- Upper half of the case for a small camera under a toy quadcopter.
- Datum: the lens head's tilt axis at mid-width, in the plane where the halves meet; y rearward.
- Lower half: 24.4 mm wide, from y -6.1 to 24.8, wall 1.2 mm.
- Above: a flat door at z 6.4. Two bosses, up to 3.8 mm thick, come down from it at (8.6, 4.2) and (-8.6, 20.8).
- Lens head: 9 mm wide, on 3 mm trunnions, with a rubber ring 1 mm thick on each side to hold its angle. Its 6.4 mm snout points forward and must stop at level.
- Recorder board: 21.4 x 15 mm, centred at y 15.8, top face at z 0. Its card holder is 1.8 mm high; the card, 11 mm wide, leaves toward +x.
- A 1.3 mm lead enters on that side at y 7.8.
- Hard landings, damp grass; 100,000 a year.

This half is an ABS tray, 6.4 mm deep with 1.2 mm walls, so it fills the height up to the door. Moulding gives the inner ribs for nothing.

Two cheeks carry the upper halves of the trunnion seats. They stand 0.8 mm from the head's sides, so each 1 mm ring is squeezed by a fifth, and that friction holds the angle.

The lens window is open at the bottom and ends 3.2 mm above the axis. That is the snout's own radius, so its edge is the level stop.

Two more ribs reach down, one to the board and one to the card holder, and keep the board in place.

Against wet grass a 1 mm skirt laps 1.2 mm over the lower half, with 0.15 mm of play. Card and lead pass through notches in that edge, so the mould needs no side core. The door's bosses pass through two 3.9 mm holes in the roof.

The part in build123d (millimetres):

```python
"""Camera top. The origin lies 5.6 mm behind the head's tilt axis: y here is the brief's y less 5.6."""

import math
from build123d import *

DRAFT = 0.75
BOSS = 3.6
POST = 5.6
CAMERA_W, CAMERA_FRONT, CAMERA_REAR, CAMERA_HALF, CAMERA_WALL = 24.4, -11.7, 19.2, 6.4, 1.2
SKIRT = 1
SKIRT_PLAY = 0.15
SKIRT_LAP = 1.2
HEAD_Y = -5.6
SNOUT_D = 6.4
TRUNNION = 3
CHEEK_X = 5.3
TILT = 45
CAMERA_SCREWS, CAMERA_LEAD_Y = [(8.6, -1.4), (-8.6, 15.2)], 2.2
CAMERA_BOARD, CAMERA_BOARD_Y, CARD_HOLDER_H = (21.4, 15, 0.8), 10.2, 1.8
CARD = (15, 11, 1)
UP = (Align.CENTER, Align.CENTER, Align.MIN)
CUT = Mode.SUBTRACT


def level(z):
    return Plane.XY.offset(z)


def pin(d, z0, z1, mode=Mode.ADD, draft=DRAFT):
    """A round boss or hole, d across at z0, that narrows toward z1 by the draft (and widens if that is negative)."""
    r0, r1 = d / 2, d / 2 - abs(z1 - z0) * math.tan(math.radians(draft))
    with Locations((0, 0, min(z0, z1))):
        if draft:
            Cone(*((r0, r1) if z0 < z1 else (r1, r0)), abs(z1 - z0), align=UP, mode=mode)
        else:
            Cylinder(r0, abs(z1 - z0), align=UP, mode=mode)


def slab(w, l, z0, z1, at=(0, 0), corner=0.0, mode=Mode.ADD, draft=DRAFT):
    """A rib, box or pocket, w by l at z0, that narrows toward z1 by the draft."""
    with BuildSketch(level(z0), mode=Mode.PRIVATE) as plan:
        with Locations(at):
            RectangleRounded(w, l, corner) if corner else Rectangle(w, l)
    extrude(plan.sketch, z1 - z0, taper=draft, mode=mode)


def camera_slab(grow, z0, z1, mode=Mode.ADD):
    """The outline of the camera's case, so much larger at z0."""
    slab(CAMERA_W + 2 * grow, CAMERA_REAR - CAMERA_FRONT + 2 * grow, z0, z1, (0, (CAMERA_FRONT + CAMERA_REAR) / 2), 2 + CAMERA_WALL + grow, mode)


def camera_half(side):
    """The upper (1) or lower (-1) tray of the camera's case, open at z = 0, with the seats of the head's trunnions."""
    floor = side * (CAMERA_HALF - CAMERA_WALL)
    with BuildPart() as room:
        camera_slab(-CAMERA_WALL, 0, floor)
        for x in (-1, 1):
            slab(CAMERA_WALL, 11, 0, floor, (x * (CHEEK_X + CAMERA_WALL / 2), HEAD_Y - 1.5), mode=CUT, draft=-0.5)
            rest = -CAMERA_BOARD[2] if side < 0 else CARD_HOLDER_H if x > 0 else 0
            slab(CAMERA_WALL, 10, rest, floor, (x * 4, CAMERA_BOARD_Y), mode=CUT, draft=-0.5)
        if side < 0:
            with Locations(*CAMERA_SCREWS):
                pin(POST, 0, floor, CUT, -DRAFT)
    with BuildPart() as half:
        camera_slab(0, 0, side * CAMERA_HALF)
        fillet(half.edges().group_by(Axis.Z)[-1 if side > 0 else 0], CAMERA_WALL)
        if side > 0:
            camera_slab(SKIRT + SKIRT_PLAY, -SKIRT_LAP, SKIRT)
            camera_slab(SKIRT_PLAY, -SKIRT_LAP, 0, CUT)
        add(room.part, mode=CUT)
        with Locations((0, HEAD_Y)):
            Cylinder(TRUNNION / 2 + 0.1, 2 * CHEEK_X + 3, rotation=(0, 90, 0), mode=CUT)
    return half.part


def camera_notches(side):
    """The window for the lens, whose edges stop it level and looking down; above also the ways for card and lead."""
    tilt, floor = math.radians(TILT), CAMERA_WALL - CAMERA_HALF
    chin = HEAD_Y + (SNOUT_D / 2 + floor * math.cos(tilt)) / math.sin(tilt)
    with BuildPart(mode=Mode.PRIVATE) as notches:
        if side > 0:
            slab(SNOUT_D + 0.6, 3, -SKIRT_LAP, SNOUT_D / 2, (0, CAMERA_FRONT))
            slab(3, CARD[1] + 0.8, -SKIRT_LAP, CARD_HOLDER_H, (CAMERA_W / 2, CAMERA_BOARD_Y))
            slab(3, 2, -SKIRT_LAP, 2.2, (CAMERA_W / 2, CAMERA_LEAD_Y))
        else:
            slab(SNOUT_D + 0.6, 12, -CAMERA_HALF, 0, (0, chin - 6.05), draft=-0.5)
    return notches.part


with BuildPart() as top:
    add(camera_half(1))
    add(camera_notches(1), mode=CUT)
    with Locations(*CAMERA_SCREWS):
        pin(BOSS + 0.3, CAMERA_HALF, CAMERA_HALF - CAMERA_WALL, CUT, 0)

result = top.part
```
